A drone stands on two of these, left and right, at 600 a year. Datum: the ground under its centre, x sideways, y forward. Two beams cross the craft at y = ±112.6 mm, 593.5 up. Each has an 18.25 mm bore that opens at x = 88, with M4 bolts straight down through it at x = 20 and 65; the opposite landing gear fills the bore beyond the centre. The ground line must lie at x = 312, long enough for a straight foam sleeve of 484 mm, 40 outside and 18 inside. A 16 mm brace joins front and rear sides 302 mm up, at x = 225 and y = ±223. A hard landing pushes the ground line up with 245 N for each beam, and the ground may be too slippery to help. Wet grass and grit are normal.

One tube bent four times makes both legs and the skid, with no joint where the load is highest. It is 18 × 2.5 mm, to fit bore and sleeve.

At the beam's mouth the moment is 245 N × 224 mm = 55 N m, or 132 MPa. If all of it reached the outer bolt hole, it would be about 200, still under the 240 of 6061-T6.

Bends have a 60 mm radius. The outside then stretches by 9 / 60 = 15 %, too much for T6, so the tube is bought and bent in T4. The brace is welded in and the whole is aged for 8 hours at 175 °C, which brings it to T6; powder coat follows. The welds stay softer, but they lie well below the upper bends, where bending is lower.

The upper bend begins at about x = 91, just outside the beam. The legs slant fore and aft, so that their lines meet the skid's at y = ±329, which leaves 487 mm straight between the lower bends for the sleeve. Four 4.5 mm holes take the bolts.

The part in build123d (millimetres):

```python
"""Skid frame."""

from collections import namedtuple
from math import cos, pi, radians, sin, tan
from build123d import *

DOWN = (0, 0, -1)
SIDES = (1, -1)
STANDING = (Align.CENTER, Align.CENTER, Align.MIN)
PITCH = {3: 0.5, 4: 0.7, 5: 0.8, 6: 1.0}
CLEAR = {3: 3.4, 4: 4.5, 5: 5.5}
SINK_D = 6.8  # takes the head of ISO 10642 M3
Drilled = namedtuple("Drilled", "at along d depth kind", defaults=["plain"])  # kind: plain, sink, ream, tap, blind tap
ARM_Z = 634
SHEET, ROOT_H = 3, 50
FLOOR_Z = ARM_Z - ROOT_H / 2
BELLY_Z = FLOOR_Z - SHEET
ROOT_R = 130
LEG_D = 18
LEG_WALL = 2.5
LEG_BEND = 60
BEAM = 25
LEG_START = 4
LEG_BOLT_X = 20
LEG_Y, LEG_ROOT_X, LEG_Z = ROOT_R * sin(pi / 3), ROOT_R * cos(pi / 3), BELLY_Z - BEAM / 2
SLEEVE_D = 40
HIP, HEEL = Vector(136, LEG_Y, LEG_Z), Vector(312, 329, SLEEVE_D / 2)
LEG_PATH = [(LEG_START, LEG_Y, LEG_Z), tuple(HIP), tuple(HEEL), (HEEL.X, -HEEL.Y, HEEL.Z), (HIP.X, -LEG_Y, LEG_Z), (LEG_START, -LEG_Y, LEG_Z)]


def toward(at, way):
    """A place whose z points along way."""
    return Plane(origin=tuple(at), z_dir=tuple(way)).location


def drill(holes):
    """The holes as a solid, to be cut from the piece being built. A blind thread's core runs on for three pitches."""
    with BuildPart(mode=Mode.PRIVATE) as tools:
        for hole in holes:
            with Locations(toward(hole.at, hole.along)):
                Cylinder(hole.d / 2, hole.depth, align=STANDING)
                if hole.kind == "blind tap":
                    Cylinder((hole.d - PITCH[hole.d]) / 2, hole.depth + 3 * PITCH[hole.d], align=STANDING)
                if hole.kind == "sink":
                    Cone(SINK_D / 2, hole.d / 2, (SINK_D - hole.d) / 2, align=STANDING)
    return tools.part


def bent(points, radius):
    """The centre line of a tube that is bent at each inner point."""
    corners, edges = [Vector(p) for p in points], []
    last = corners[0]
    for before, corner, after in zip(corners, corners[1:], corners[2:]):
        a, b = (corner - before).normalized(), (after - corner).normalized()
        half = radians(a.get_angle(b)) / 2
        start, end = corner - a * radius * tan(half), corner + b * radius * tan(half)
        edges += [Edge.make_line(last, start), Edge.make_three_point_arc(start, corner + (b - a).normalized() * radius * (1 / cos(half) - 1), end)]
        last = end
    return Wire([*edges, Edge.make_line(last, corners[-1])])


def bent_tube(points, radius, d, wall):
    path = bent(points, radius)
    with BuildPart() as tube:
        with BuildSketch(Plane(origin=points[0], z_dir=Vector(points[1]) - Vector(points[0]))):
            Circle(d / 2)
            Circle(d / 2 - wall, mode=Mode.SUBTRACT)
        sweep(path=path)
    return tube.part


FRAME_HOLES = [Drilled((x, s * LEG_Y, LEG_Z + LEG_D / 2), DOWN, CLEAR[4], LEG_D) for s in SIDES for x in (LEG_BOLT_X, LEG_ROOT_X)]

with BuildPart() as frame:
    add(bent_tube(LEG_PATH, LEG_BEND, LEG_D, LEG_WALL))
    add(drill(FRAME_HOLES), mode=Mode.SUBTRACT)

result = frame.part
```
